Needed: the journal on which the free end of a robot cleaner's brush roller turns, 60,000 a year.

All positions are along the roller's axis, outward from the end of its core, in mm.

1. It sits in a plastic plug with a 3.93 bore from -9 to 2.4, and is fitted from the inner end, where the core is hollow.
2. It runs in a bronze bush, bore 4, from 2.5 to 6.5.
3. The block that holds the bush ends at 7.5, with a 4.6 hole. The block must stay on the roller when the owner lifts the roller out, and must come off for cleaning.
4. Nothing may stand out beyond 10.8: the roller is drawn 8.2 outward to free it from its drive socket, and the opening in the floor ends at 19.
5. 10 N across the axis, 1,000 rpm; damp dust.

At this volume a headed steel pin costs little: one blow forms the head from wire, and nothing is turned. The wire is stainless cold-heading steel 1.4567, which is soft enough for that and needs no plating. Zinc-plated C10C would be cheaper, but zinc can't guard the pin where it turns: the bush soon rubs the thin zinc off, and the bare steel can then rust and wear the bush.

The shank is 3.97 mm across. That is a 0.04 mm press in the plug and 0.03 mm of play in the bush. The load is small: 10 N acts 2.1 mm outside the plug, so the bending stress is 21 / 6.1 = 3.4 MPa.

The head, 7 mm across and 1.4 mm thick, lies against the plug's inner end, so the pin cannot be pulled out with the block.

A standard clip keeps the block on and comes off with a small tool. Its groove is 3.2 mm across and 0.7 mm wide, and is rolled. It starts 16.65 mm from the head, 0.15 mm beyond the block, so the block is held but not clamped. The pin ends 1.6 mm past the groove with a 0.3 mm chamfer, 18.95 mm under its head. That is 9.95 mm beyond the core's end, 0.85 mm inside the limit.

The model, in build123d:

```python
"""Idle pin, of stainless steel 1.4567, unplated. z = 0 is the underside of its head, 9 inside the core's end; +z points outward."""

from build123d import *

CLIP_D = 3.2
CLIP_GROOVE = 0.7
STEM_HEAD = (7, 1.4)
IDLE_PIN_D = 3.97
IDLE_FACE = 7.5
PLUG_DEPTH = 9


def outline(*points):
    with BuildSketch() as sketch:
        with BuildLine():
            Polyline(*points, close=True)
        make_face()
    face = sketch.face()
    return face if face.normal_at().Z > 0 else -face


def rod(at, d, z0, z1):
    return Solid.make_cylinder(d / 2, abs(z1 - z0), Plane((*at, min(z0, z1))))


def turned(*profile, at=(0, 0), start=0, arc=360):
    """A profile of (r, z) points, revolved about z."""
    section = outline(*profile).moved(Plane.XZ.location).moved(Rot(0, 0, start))
    return Solid.revolve(section, arc, Axis.Z).moved(Pos(*at, 0))


def cut(*solids):
    add(solids, mode=Mode.SUBTRACT)


def pin_profile(d, length):
    """A headed pin: the head under z = 0, the shank along +z."""
    r, rim, high = d / 2, STEM_HEAD[0] / 2, STEM_HEAD[1]
    return [(0, -high), (rim - 0.3, -high), (rim, 0.3 - high), (rim, 0), (r, 0), (r, length - 0.3), (r - 0.3, length), (0, length)]


IDLE_CLIP_Z = PLUG_DEPTH + IDLE_FACE + 0.15
IDLE_PROFILE = pin_profile(IDLE_PIN_D, IDLE_CLIP_Z + 2.3)
profile = IDLE_PROFILE
z = IDLE_CLIP_Z

with BuildPart() as pin:
    add(turned(*profile))
    cut(rod((0, 0), 10, z, z + CLIP_GROOVE) - rod((0, 0), CLIP_D, z, z + CLIP_GROOVE))

result = pin.part
```
